This part closes the lower end of a gripper's 185 mm air cylinder and sits between the aluminium housing and the robot's flat plate. Pressure reaches 8 bar. Take the cylinder's axis as datum.

The housing offers twelve M8 threads on a 216 mm circle and two 6 mm dowels, 120 mm out, standing 6 mm proud. Three M12 bolts on a 220 mm circle pass through to the robot, whose two 10 mm dowels also sit 120 mm out. Two 7 mm air passages come down 103 mm from the axis. One must feed the cylinder, the other stay separate, and the robot's plate may feed either from below.

Angles run anticlockwise, seen from the housing. The switches are at 90, 210 and 330°, the M12 bolts at 30, 150 and 270°, and the M8 threads 11 and 45° to each side of every bolt. The housing's dowels are at 120 and 300°, the robot's at 0 and 180°. The air passage at 8.4° feeds the cylinder; the other is at 51.6°. The housing's outline has six sides, 118 mm out at the switches and 121.5 mm at the bolts, with R30 corners.

The piston lands here with its rim only, outside 178 mm diameter. A flat rubber gasket, 2 mm thick, seals the joint. Magnetic switches slide up into the housing past this part, 105.6 mm out at three places. Height available: 15 mm. Yearly need: 200.

Pressure on the cylinder's end is about 22 kN, about 2 kN for each M8 screw. I mill the cover from 15 mm 7075-T6 plate, faced on both sides to 12 mm, and hard-anodise it. The four dowel holes are masked, as the coat would make them about 0.04 mm smaller: too tight for the robot's dowels in 10 H7, and with no play left for the housing's in 6.05 mm.

The floor will bulge, by my estimate 0.25 mm at 8 bar. A recess 192 mm across and 0.5 deep keeps it off the robot's plate, so only the rim seats. The screw heads are sunk 8.3 mm, which leaves 3.7 mm under them. That is thin, and the price of a low cover.

A channel 12 mm wide and 4 deep leads from one air passage to well inside the piston's rim, so air gets under the piston while it rests here. Both passages continue down as M8 holes, for a feed from the robot or for plugs.

The gasket's groove is 1.6 mm deep for a 20 % squeeze, with R1 at its floor because the plate bends there. Three notches, 11 mm wide, let the switches in.

The model, in CadQuery:

```python
"""Bottom cover."""

from math import atan2, cos, degrees, dist, hypot, radians, sin, sqrt, tan
import cadquery as cq

JAW_ANGLES = (90, 210, 330)
FLAT_ANGLES = (30, 150, 270)
EDGE = 0.5
M8 = (8, 1.25, 6.8)
DRILL_POINT = 140
SEAM_Z = 12
BARREL_JAW_FLAT, BARREL_FLAT, BARREL_R = 118, 121.5, 30
MOUNT_PCD, MOUNT_D = 220, 13  # for three M12 bolts
RECESS_D, RECESS_DEPTH = 192, 0.5  # only the rim seats on the adapter plate: the floor bulges 0.25 at 8 bar
GASKET_SEAT = 1.6
GASKET_IN = 189
GASKET_OUT = 196
GASKET_EAR_R = 10
GASKET_BLEND = 4
GASKET_ROOM, GASKET_FLOOR_R = 1, 1  # the rubber bulges to each side; the groove's corners are round, as the cover bends there
BASE_SCREW_PCD = 216
BASE_SCREW_ANGLES = (-45, -11, 11, 45)  # about each mounting hole, clear of the air risers and switch grooves
BASE_HOLE, BASE_CBORE, BASE_CBORE_DEPTH = 9, 14, 8.3
DOWEL_AT = 120
DOWEL_ANGLES = (120, 300)
DOWEL_FREE, DOWEL_FREE_DEPTH = 6.05, 8  # reamed, in the cover
LOCATOR_D, LOCATOR_ANGLES = 10, (180, 0)  # H7, for the dowels of the robot's adapter plate
PORT_ANGLE = 30
PORT_SIDE = 38
A_SIDE, B_SIDE = -PORT_SIDE, PORT_SIDE
CHANNEL_W = 12
CHANNEL_Z = 8
RISER_AT = 96
DROP_AT = 74
GROOVE_W, GROOVE_EDGE = 11, 1
NOTCH_FLAT = 103


def turned(angle, out, side=0.0):
    """The point that lies so far out along a ray from the axis, and so far to its left."""
    c, s = cos(radians(angle)), sin(radians(angle))
    return out * c - side * s, out * s + side * c


def spots(angles, out, sides=(0,)):
    return [turned(angle, out, side) for angle in angles for side in sides]


def below(points):
    """The points as they lie on the mounting face, seen from below."""
    return [(x, -y) for x, y in points]


MOUNT_SPOTS = spots(FLAT_ANGLES, MOUNT_PCD / 2)
BASE_SCREW_SPOTS = spots([angle + turn for angle in FLAT_ANGLES for turn in BASE_SCREW_ANGLES], BASE_SCREW_PCD / 2)
DOWEL_SPOTS = spots(DOWEL_ANGLES, DOWEL_AT)
LOCATOR_SPOTS = spots(LOCATOR_ANGLES, DOWEL_AT)
RISER_A, RISER_B = spots([PORT_ANGLE], RISER_AT, (A_SIDE, B_SIDE))
CHANNEL_END = turned(PORT_ANGLE, DROP_AT, A_SIDE * DROP_AT / RISER_AT)


def point_length(d, point=DRILL_POINT):
    return d / 2 / tan(radians(point / 2))


def revolved(outline):
    """A round body from its half section, (radius, height) point by point."""
    return cq.Workplane("XZ").polyline(outline).close().revolve(360, (0, 0), (0, 1))


def drilled(d, depth, lead=0.0, point=DRILL_POINT):
    """A blind hole down from z = 0 with the drill's point, and a lead-in if one is given."""
    mouth = [(d / 2 + lead, 0), (d / 2, -lead)] if lead else [(d / 2, 0)]
    return revolved([(0, 0), *mouth, (d / 2, -depth), (0, -depth - point_length(d, point))])


def six_sided(jaw_flat, flat, radius, height):
    """Three sides toward the jaws and three between them, with round corners."""
    half = (2 * flat - jaw_flat) / sqrt(3)
    return (
        cq.Workplane("XY")
        .polyline(spots(JAW_ANGLES, jaw_flat, (-half, half)))
        .close()
        .extrude(height)
        .edges("|Z")
        .fillet(radius)
    )


def cover_blank():
    """The barrel's outline with a notch under each switch groove."""
    mouth = hypot(BARREL_JAW_FLAT, GROOVE_W / 2)
    return (
        six_sided(BARREL_JAW_FLAT, BARREL_FLAT, BARREL_R, SEAM_Z)
        .polarArray(BARREL_JAW_FLAT, JAW_ANGLES[0], 360, 3)
        .slot2D(2 * (BARREL_JAW_FLAT - NOTCH_FLAT), GROOVE_W)
        .cutBlind(SEAM_Z)
        .edges("|Z")
        .filter(lambda e: abs(hypot(e.Center().x, e.Center().y) - mouth) < 0.01)
        .chamfer(GROOVE_EDGE)
    )


def gasket_disc(gap=0.0):
    """A disc with an ear round each air passage, down from z = 0."""
    rim, ear_r = GASKET_OUT / 2 + gap, GASKET_EAR_R + gap

    def in_corner(edge):
        x, y, _ = edge.Center().toTuple()
        return abs(hypot(x, y) - rim) < 0.01 and min(dist((x, y), ear) for ear in (RISER_A, RISER_B)) < ear_r + 1

    return (
        cq.Workplane("XY")
        .circle(rim)
        .extrude(-GASKET_SEAT)
        .pushPoints([RISER_A, RISER_B])
        .circle(ear_r)
        .extrude(-GASKET_SEAT)
        .edges("|Z")
        .filter(in_corner)
        .fillet(GASKET_BLEND - gap)
    )


def gasket_groove():
    """Down from z = 0, with round corners at its floor."""
    return (
        gasket_disc(GASKET_ROOM)
        .pushPoints([(0, 0)])
        .circle(GASKET_IN / 2 - GASKET_ROOM)
        .cutBlind(-GASKET_SEAT)
        .faces("<Z")
        .edges()
        .fillet(GASKET_FLOOR_R)
    )


def channel():
    """The way from riser A into the cylinder."""
    (x0, y0), (x1, y1) = CHANNEL_END, RISER_A
    return (
        cq.Workplane("XY", origin=(0, 0, CHANNEL_Z))
        .pushPoints([((x0 + x1) / 2, (y0 + y1) / 2)])
        .slot2D(dist(CHANNEL_END, RISER_A) + CHANNEL_W, CHANNEL_W, degrees(atan2(y1 - y0, x1 - x0)))
        .extrude(SEAM_Z - CHANNEL_Z)
    )


# Recess in the mounting face, gasket groove and air channel
cover = (
    cover_blank()
    .cut(cq.Workplane("XY").circle(RECESS_D / 2).extrude(RECESS_DEPTH))
    .cut(gasket_groove().translate((0, 0, SEAM_Z)))
    .cut(channel())
)

# Screws, bolts, dowels and the bottom air feed
cover = (
    cover.faces("<Z")
    .workplane(origin=(0, 0, 0))
    .pushPoints(below(BASE_SCREW_SPOTS))
    .cboreHole(BASE_HOLE, BASE_CBORE, BASE_CBORE_DEPTH)
    .pushPoints(below(MOUNT_SPOTS))
    .hole(MOUNT_D)
    .pushPoints(below(LOCATOR_SPOTS))
    .cskHole(LOCATOR_D, LOCATOR_D + 2 * EDGE, 90)
    .pushPoints(below([RISER_A, RISER_B]))
    .hole(M8[0])
)
for x, y in DOWEL_SPOTS:
    cover = cover.cut(drilled(DOWEL_FREE, DOWEL_FREE_DEPTH, EDGE).translate((x, y, SEAM_Z)))

result = cover
```
